- Job: back a round polyurethane end-stop buffer where it stands on the narrow edge of a steel stop ring, on a robot's shoulder and elbow.
- Buffer: 50 mm across, with a central M10 stud 28 mm long.
- Ring: its edge is 20 mm wide and runs along the buffer's whole width. The stud's tapped hole is centred in that edge and 21 mm deep.
- Load: the shoulder's peak torque of 9,300 N m at 194 mm radius, so 48 kN along the stud. The elbow's load is smaller.
- Surroundings: dry, dusty and warm, under a heat suit.
- Need: 80 a year.

The edge is 20 mm wide and the buffer 50 mm, so without a seat 15 mm of buffer would hang over on each side. A plain disc as wide as the buffer closes that gap.

Thickness comes from bending. Each overhang carries about 12 kN at 6 mm from the edge, or 75 N m. On a section 46 mm wide and 10 mm thick that is about 98 MPa, well inside S355. At 5 mm it would be about 390 MPa and yield.

Ten millimetres also leaves 18 mm of stud in the 21 mm hole, so the stud clamps before it bottoms. The 11 mm hole clears the stud.

The shape is flat, so it is laser-cut from plate. Tumbling breaks the edges, and zinc keeps off rust.

CAD program (CadQuery, mm):

```python
"""Buffer seat."""

import cadquery as cq

CLEARANCE = {3: 3.4, 4: 4.5, 5: 5.5, 6: 6.6, 8: 9, 10: 11, 12: 13.5, 16: 17.5}
BUFFER_D = 50
BUFFER_SEAT = 10
BUFFER_STUD = 10

# backs the whole buffer on the stop plate's edge
seat = (
    cq.Workplane("XY")
    .circle(BUFFER_D / 2)
    .circle(CLEARANCE[BUFFER_STUD] / 2)
    .extrude(BUFFER_SEAT)
)

result = seat
```
